Two pivots on the upright flange of a door latch use this same fastener, so 600,000 are needed a year. The flange is 1.9 mm thick with a 4.1 mm hole. At one pivot two steel levers turn independently, each 1.9 mm thick with a 6.2 mm bore; at the other a plastic lever turns, with the same bore and 3.9 mm of hub under a round seat 12.2 mm across. All must swing freely for the life of the car, and none may be clamped when the fastener is set. A hard pull on the inside handle loads the first pivot sideways with up to 550 N, about 1 mm from the flange. Salt and damp reach it.

The levers mustn't be pinched however hard the joint is closed, so this is a shoulder rivet: the shoulder seats on the flange, and only the tail beyond it is deformed.

The shoulder is 6 mm across and 4.2 mm long. That leaves 0.4 mm of end play in all for the two steel levers and 0.3 mm for the plastic hub, so one length serves both places.

The head is 12 mm across and 1.7 mm thick. It fits the plastic lever's seat and spreads over enough hub to keep it from tilting.

The 4 mm tail passes the flange and is spun over to 5.6 mm. At 550 N it sees about 44 MPa of shear, so soft C10C is strong enough, and its ductility lets the tail spread without cracking. Cold heading makes the steps in one piece, and zinc plating protects it.

CAD program (FreeCAD, mm):

```python
"""Long rivet."""

import FreeCAD as App
import Part
from FreeCAD import Vector

gauge = 1.9
play = 0.2
spun_d, spun_h = 5.6, 1
rivet_d, shoulder_d, rivet_head_d, rivet_head_h = 4, 6, 12, 1.7
long_grip = 2 * (gauge + play)


def revolved(*profile):
    """A round piece from its half section (radius, z)."""
    points = [Vector(r, 0, z) for r, z in profile]
    section = Part.Face(Part.makePolygon(points + points[:1]))
    return section.revolve(Vector(0, 0, 0), Vector(0, 0, 1), 360)


def rivet_profile(d, grip, sheet):
    """A shoulder rivet's half section, its shoulder on z = 0 and its tail through the sheet below."""
    r, top = rivet_head_d / 2, grip + rivet_head_h
    return [(0, top), (r - 0.6, top), (r, top - 0.6), (r, grip), (d / 2, grip), (d / 2, 0), (rivet_d / 2, 0), (rivet_d / 2, -sheet)]


profile = rivet_profile(shoulder_d, long_grip, gauge)
way = -1

r, z = spun_d / 2, profile[-1][1]

result = revolved(*profile, (r, z), (r, z + way * (spun_h - 0.4)), (r - 0.4, z + way * spun_h), (0, z + way * spun_h))
Part.show(result)
```
